The deck closes the top of a hospital robot's shell, 456 x 436 mm with 50 mm corner radii, and is wiped daily. Measure from the drive axle's middle, x across, y rearward; the shell's centre is at y 108. Side ledges support it beyond x ±200, with M4 nuts at x ±210, y 28 and 188. Rails take M4 at x ±62, y -88, and, through a scanner's bracket, y 304. A mast bolts through with M6 at x ±55, y 50 and 166, and M4 at x ±42, y -26; its welded foot, 60 x 33, rises at y 100 to 133. Three M4 screws under the mast, 27 from the origin at 90, 210 and 330 degrees, must come out downward. Leads with moulded plugs pass at (-55, 115) and (0, 216). A 5 kg load screws down on a 75 square at (-150, 225). Twenty a year.

A flat sheet without folds wipes clean, so I cut the deck from 3 mm 5052, countersink it and powder coat it. Taken as a 150 mm strip that spans the 400 mm between the ledges, it sees 50 N x 50 x 350 / 400 = 2.2 N m under the load, or 10 MPa, and sags about 1 mm.

Six M4 heads are sunk flush. Under them the holes are 4.8 mm, so that the cone leaves a land of 0.9 mm instead of a knife edge. The load gets four clinch nuts.

The window, 74 x 49, passes the mast's foot with its weld and leaves a gap to be sealed. Both lead ports are 25 mm, so that a plug goes through before a split grommet closes them. Three 10 mm holes let the screws under the mast drop out. The mast's front M4 holes are slots, 2 mm longer than wide, to take up the scatter of its bends.

The model, in build123d:

```python
"""Deck."""

import math
from build123d import *

SIDES = (1, -1)  # left, right


def polar(r, angle):
    return r * math.cos(math.radians(angle)), r * math.sin(math.radians(angle))


CLEAR = {2.5: 2.9, 3: 3.4, 4: 4.5, 5: 5.5, 6: 6.6}
SUNK_D = {3: 6.72, 4: 8.96, 5: 11.2}  # ISO 10642 heads
CLINCH_HOLE = {3: 4.2, 4: 5.4}
SUNK_THIN = 4.8  # the hole under a countersunk M4 in 3 mm sheet, wide enough to leave a land
BASE_W, FRONT_Y, REAR_Y, CORNER_R = 456, -110, 326, 50
MID_Y, HALF_L = (FRONT_Y + REAR_Y) / 2, (REAR_Y - FRONT_Y) / 2
DECK_T = 3
DECK_SIDE_SCREWS = [(s * 210, MID_Y + k * 80) for s in SIDES for k in (-1, 1)]
DECK_END_SCREW_X = 62
DECK_WINDOW = (74, 49)  # passes the mast foot and its weld
DECK_ACCESS_D = 10  # lets the pedestal's screws out downward, with the mast in place
PORT_D = 25
DECK_PORTS = [(-55, 115), (0, 216)]  # for the front and the rear scanner
LOAD_AT, LOAD_PITCH = (-150, 225), 75  # four nuts on the clear deck, to which the load is screwed or strapped
LOAD_SCREWS = [(LOAD_AT[0] + i * LOAD_PITCH / 2, LOAD_AT[1] + k * LOAD_PITCH / 2) for i in (-1, 1) for k in (-1, 1)]
POST_SPAN = 392
POST_Y = (MID_Y - POST_SPAN / 2, MID_Y + POST_SPAN / 2)
DECK_SUNK = DECK_SIDE_SCREWS + [(s * DECK_END_SCREW_X, POST_Y[0]) for s in SIDES]
PLINTH_SCREWS = [(s * DECK_END_SCREW_X, POST_Y[1]) for s in SIDES]
MAST_Y = 95
MAST_DEPTH = 40
MAST_T = 3
MAST_COVER_T = 2
MAST_ROOM = MAST_DEPTH - MAST_T - MAST_COVER_T
TOE_SCREWS = [(s * 42, -26) for s in SIDES]
MAST_BOLTS = [(s * 55, y) for y in (50, 166) for s in SIDES]
BOLT_SLOT = 2
PEDESTAL_SCREW_R = 27
PEDESTAL_SCREWS = [polar(PEDESTAL_SCREW_R, a) for a in (90, 210, 330)]

with BuildPart() as deck:
    with BuildSketch():
        with Locations((0, MID_Y)):
            RectangleRounded(BASE_W, 2 * HALF_L, CORNER_R)
        with Locations((0, MAST_Y + MAST_T + MAST_ROOM / 2)):
            RectangleRounded(*DECK_WINDOW, 4, mode=Mode.SUBTRACT)
        for d, spots in ((PORT_D, DECK_PORTS), (CLEAR[6], MAST_BOLTS), (CLINCH_HOLE[4], LOAD_SCREWS), (CLEAR[4], PLINTH_SCREWS), (DECK_ACCESS_D, PEDESTAL_SCREWS)):
            with Locations(*spots):
                Circle(d / 2, mode=Mode.SUBTRACT)
        with Locations(*TOE_SCREWS):
            SlotCenterToCenter(BOLT_SLOT, CLEAR[4], rotation=90, mode=Mode.SUBTRACT)
    extrude(amount=DECK_T)
    with Locations(*[(x, y, DECK_T) for x, y in DECK_SUNK]):
        CounterSinkHole(SUNK_THIN / 2, SUNK_D[4] / 2, counter_sink_angle=90)

result = deck.part
```
